- Floor pan of a tabletop steam steriliser; carries 65 kg with water and goods. 2,000 a year.
- Datum, mm: x from mid-width, y back from the front panel, z up from the bench. Underside at z=20, on M8 feet at x=±203, y=30/575.
- Bracing rails below, 22 wide, y=197/353.
- Panels: sides outside x=±246.5, screw at y=302.5, z=30; back outside y=604, screws at x=±180, z=37; front inside y=0 with 1.5 for a seal. Flanges above start at z=54.5.
- Through the front at z=37.5: M14 drain couplings, x=-185/95; switch 28.5 × 22, x=184.
- Screwed from below (x; y): vessel M6 -155/35; 19.5 and M4 -130/10; 371; partition M4 77; 175/405; generator M4 -215/-179; 335/425; waste tank 139/219; 180/400; condenser -60/20; 550.
- Lifted off upwards, M4: dosing pump -40; 85/135; valves -130; 445/495 and -50; 483/533; vacuum pump 118/222; 511/593.
- Earth point 20; 425. Drip hose 230; 470. Water may spill inside.
- Cable ties hold wires and a drain hose to the floor at 55; 400, -10; 335, -105; 325, 20; 215, -40; 235, 10; 170, 5; 470 and -70; 72.

Vessel, generator, pumps, condenser and waste tank all stand on this part, so it is mostly a hole pattern with a rim. I laser-cut it from 1.5 mm DC01 steel and bend up four flanges. At 2,000 a year a press tool for a pan of 493 × 607 mm is hard to justify, and holes can still move.

The rim is 33.5 mm high and stops 1 mm below the panels' flanges. The switch opening then has 5 mm of steel above it and 3.5 mm between it and the bend. Front and back flanges are 486.4 mm long, which ends them 0.3 mm clear of the side bends.

Pumps and valves wear, so they get 4 mm holes for pressed-in studs, and their nuts come off from above. What stays put gets clearance holes for screws from below.

Powder coating protects the steel from spilt water. The stud seats are masked, so that the earth stud meets bare metal.

CAD program (CadQuery, mm):

```python
"""Base."""

import cadquery as cq

WIDTH = 495
DEPTH = 605
FLOOR = 20
SKIN = 1
BASE_T = 1.5
SIDE = WIDTH / 2 - SKIN  # inner face of the side panels
SILL = 53.5
SILL_Y = -3
PILOT = 3.2  # for the 4.2 tapping screws
SIDE_SCREWS = [(y, z) for y in (25, DEPTH - 25) for z in (82, 292)] + [(DEPTH / 2, 30)]
BACK_SCREWS = [(x, 37) for x in (-180, 180)]
FEET = [(x, y) for x in (-203, 203) for y in (30, DEPTH - 30)]
DRAIN_X, SWITCH_X, SILL_Z = (-185, 95), 184, 37.5
CX = -60
CRADLE_Y = 385
PLATE_T = 25
LEGS = (-95, 95)
BREAK_T = 6
PLATE_Y = SKIN + BREAK_T
CRADLE_FEET = [(x, CRADLE_Y - 14) for x in (-70, 70)]
TANK_LEGS = [(x, y) for x in (-30, 50) for y in (-110, 110)]
WASTE_AT = (169, 290)
DRIP_AT = (230, 470)
BULKHEAD_X = 92
BULKHEAD_SCREWS = [(BULKHEAD_X - 15, y) for y in (175, 405)]
BASE_EARTH = (20, 425)
BOILER_AT = (-197, 380)
BOILER_LEGS = [(x, y) for x in (-18, 18) for y in (-45, 45)]
COOLER_AT = (-20, 586)
COOLER_SCREWS = [(x, -36) for x in (-40, 40)]
PUMP_AT = (170, 552)
PUMP_MOUNTS = [(x, y) for x in (-52, 52) for y in (-41, 41)]
DOSER_AT = (-40, 110)
UNIT_SPOTS = [(0, y) for y in (-25, 25)]
EXHAUST_AT = (-130, 470)
CHANGEOVER_AT = (-50, 508)


def bent(workplane, start, end):
    """The section of bent sheet: a floor from start to end with a flange up at each."""
    t, r = BASE_T, 2 * BASE_T  # inner and outer bend radius
    return (
        workplane.moveTo(start, SILL)
        .lineTo(start, FLOOR + r)
        .tangentArcPoint((r, -r))
        .lineTo(end - r, FLOOR)
        .tangentArcPoint((r, r))
        .lineTo(end, SILL)
        .lineTo(end - t, SILL)
        .lineTo(end - t, FLOOR + r)
        .tangentArcPoint((-t, -t))
        .lineTo(start + r, FLOOR + t)
        .tangentArcPoint((-t, t))
        .lineTo(start + t, SILL)
        .close()
    )


def standing(at, spots):
    """Where the spots of a unit that stands at a place lie."""
    return [(at[0] + x, at[1] + y) for x, y in spots]


DECK_M4 = BULKHEAD_SCREWS + standing((CX, 0), CRADLE_FEET)
DECK_STUDS = [p for at in (DOSER_AT, EXHAUST_AT, CHANGEOVER_AT) for p in standing(at, UNIT_SPOTS)] + standing(PUMP_AT, PUMP_MOUNTS)  # what wears comes off from above
DECK_TIES = {"h1": (55, 400, "Y"), "h2": (-10, 335, "X"), "h3": (-105, 325, "X"), "s1": (20, 215, "X"), "s2": (-40, 235, "X"), "d1": (10, 170, "X"), "v1": (5, 470, "X"), "drain": (-70, 72, "X")}
DECK_M6 = [(CX + x, PLATE_Y + PLATE_T / 2) for x in LEGS]

half = SIDE - 2 * BASE_T - 0.3  # front and back flanges end clear of the side bends
side_start, side_end = SILL_Y + 3 * BASE_T, DEPTH - SKIN - 3 * BASE_T
sides = bent(cq.Workplane("XZ", origin=(0, side_start, 0)), -SIDE, SIDE).extrude(side_start - side_end)
ends = bent(cq.Workplane("YZ", origin=(-half, 0, 0)), SILL_Y, DEPTH - SKIN).extrude(2 * half)
base = sides.union(ends)

floor = cq.Workplane("XY", origin=(0, 0, FLOOR))
for d, places in (
    (8.5, FEET),
    (6.6, DECK_M6),
    (4.5, DECK_M4 + standing(BOILER_AT, BOILER_LEGS) + standing(WASTE_AT, TANK_LEGS) + standing(COOLER_AT, COOLER_SCREWS)),
    (4, [BASE_EARTH, *DECK_STUDS]),
    (12, [DRIP_AT]),
):
    base = base.cut(floor.pushPoints(places).circle(d / 2).extrude(BASE_T))

# bars for cable ties
ties_x = [(x, y + s) for x, y, along in DECK_TIES.values() if along == "X" for s in (-3.5, 3.5)]
ties_y = [(x + s, y) for x, y, along in DECK_TIES.values() if along == "Y" for s in (-3.5, 3.5)]
base = base.cut(floor.pushPoints(ties_x).rect(6, 3).extrude(BASE_T))
base = base.cut(floor.pushPoints(ties_y).rect(3, 6).extrude(BASE_T))

front = cq.Workplane("XZ", origin=(0, SILL_Y, 0))
base = base.cut(front.pushPoints([(x, SILL_Z) for x in DRAIN_X]).circle(14.5 / 2).extrude(-BASE_T))
base = base.cut(front.center(SWITCH_X, SILL_Z).rect(28.5, 22).extrude(-BASE_T))  # rocker switch, 28.5 x 22

base = base.cut(cq.Workplane("YZ", origin=(-WIDTH / 2, 0, 0)).pushPoints([SIDE_SCREWS[-1]]).circle(PILOT / 2).extrude(WIDTH))
base = base.cut(cq.Workplane("XZ", origin=(0, DEPTH, 0)).pushPoints(BACK_SCREWS).circle(PILOT / 2).extrude(5))

result = base
```
